A terminal box on a boat's solar panel is filled with liquid silicone and then closed for good, without tools. Design its cover.

Datum: centre of the box's rim, z up.

- Rim 89.7 x 21.7 mm outside; opening 86 x 18 mm, corners R1.
- Silicone stands at z = -1 and is still wet at closing.
- Four ledges inside, centred at x = ±36.5 and 5 mm long. Their tips are at y = ±4.8 and their undersides at z = -9; below them there is room out to y = ±5.6. Their tops slope inward.
- Leads of 5 mm run along x at y = 0, z = -8.5, outside x = ±32.
- At most 5 mm above the rim; ropes must not catch.
- Sun, salt spray, -30 to 80 C; self-extinguishing.
- 20,000 a year.

Closing without tools means snap hooks, and these need a tough plastic. Flame-retardant polycarbonate, injection moulded, allows the bending. It must be a black, UV-stabilised grade, as the plain one turns brittle in the sun.

Four hooks, 4.2 mm wide, reach past the ledges. Their barbs catch by 0.55 mm, with 0.15 mm of play. The thin part is 1.25 mm thick at its root and 6.45 mm long up to the catch, so the strain is 1.5 x 1.25 x 0.55/6.45² = 2.5%, once. Above it each hook thickens to 2 mm. The corner where this begins is on the side that stretches: left sharp, it could nearly double the strain there, past the 4% or so that polycarbonate bears once. A radius of 0.6 mm, about half the thickness, adds only a fifth or so, which makes 2.5 x 1.2 = 3%. The closed hooks clear the leads by 1 mm, which leaves over 0.4 mm while they spring inward.

A lip all round, 1.2 mm thick and 2 mm deep, locates the lid with 0.15 mm of play. Its lower half dips into the wet silicone, which seals it as it sets.

The plate has a vent hole of 2 mm in its middle. Without it the lid would shut in the air. The dipping lip would squeeze this from 2 mm high to 1 mm, so that it would have to blow out through the wet seal. At 80 C the silicone swells by about another 0.5 mm, and the air would then push the lid up with some 180 N, while the hooks hold only its ends. The hole can stay open, since the silicone itself covers all live parts.

The 2 mm plate is flush with the rim, and a 1.2 mm chamfer lets ropes slide over. A slide on each long side of the tool passes under the lip to form the barbs.

The part in CadQuery (millimetres):

```python
"""Lid. z = 0 lies on the rim of the box."""

from math import radians, tan
import cadquery as cq

BOX_L, BOX_W, BOX_H, BOX_R, LID_T, LID_EDGE = 90, 22, 17, 3, 2, 1.2
WALL = 2
DRAFT = 1
ROOT_R = 0.4
PLAY = 0.15
SLOPE = tan(radians(DRAFT))
ROOM_L, ROOM_W = BOX_L - 2 * WALL, BOX_W - 2 * WALL
LEDGE_Y = 4.8
LEDGE_Z = 8
HOOK_X, HOOK_W, HOOK_T, HOOK_H, BARB, LIP_T, LIP_H = 36.5, 4.2, 1.3, 11.5, 0.7, 1.2, 2
THIN_R, VENT_D = 0.6, 2
GLAND_Z = 8.5

shrink, face, catch = (BOX_H - GLAND_Z) * SLOPE, LEDGE_Y - PLAY, LEDGE_Z - PLAY - BOX_H

# hooks with a stout root and a lead-in
hook_sides = (
    cq.Workplane("XZ")
    .polyline([(-HOOK_W / 2, 0), (-HOOK_W / 2 + HOOK_H * SLOPE, -HOOK_H),
               (HOOK_W / 2 - HOOK_H * SLOPE, -HOOK_H), (HOOK_W / 2, 0)])
    .close()
    .extrude(ROOM_W / 2, both=True)
)
hooks = (
    cq.Workplane("YZ")
    .polyline([(face - HOOK_T, 0), (face - HOOK_T + HOOK_H * SLOPE, -HOOK_H), (face, -HOOK_H), (face + BARB, catch - BARB),
               (face + BARB, catch), (face, catch), (face, -LIP_H - BARB), (face + BARB, -LIP_H), (face + BARB, 0)])
    .close()
    .extrude(HOOK_W / 2, both=True)
    .intersect(hook_sides)
    .mirror("XZ", union=True)
)

outline = cq.Sketch().rect(BOX_L - 2 * shrink, BOX_W - 2 * shrink).vertices().fillet(BOX_R - shrink)
lid = (
    cq.Workplane("XY")
    .placeSketch(outline)
    .extrude(LID_T, taper=DRAFT)
    .faces(">Z").edges().chamfer(LID_EDGE)
    .union(hooks.translate((-HOOK_X, 0, 0)))
    .union(hooks.translate((HOOK_X, 0, 0)))
)
underside = max(lid.faces().vals(), key=lambda f: f.Area())
lid = lid.newObject([edge for root in underside.innerWires() for edge in root.Edges()]).fillet(ROOT_R)

# a radius where each hook's thin part begins, on the side that stretches
thin_roots = [edge for edge in lid.edges("|X").vals() if abs(edge.Center().z + LIP_H + BARB) < 0.1]
lid = lid.newObject(thin_roots).fillet(THIN_R)

# a lip all round locates it, and seals it by dipping into the potting
lip_room = (
    cq.Workplane("XY")
    .rect(ROOM_L - 2 * (PLAY + LIP_T), ROOM_W - 2 * (PLAY + LIP_T))
    .extrude(-LIP_H)
    .edges("|Z").fillet(ROOT_R)
)
lip = (
    cq.Workplane("XY")
    .rect(ROOM_L - 2 * PLAY, ROOM_W - 2 * PLAY)
    .extrude(-LIP_H)
    .edges("|Z").fillet(BOX_R - WALL)
    .cut(lip_room)
)

# a vent lets out the air that the lip would shut in
vent = cq.Workplane("XY").circle(VENT_D / 2).extrude(LID_T)

result = lid.union(lip).cut(vent)
```
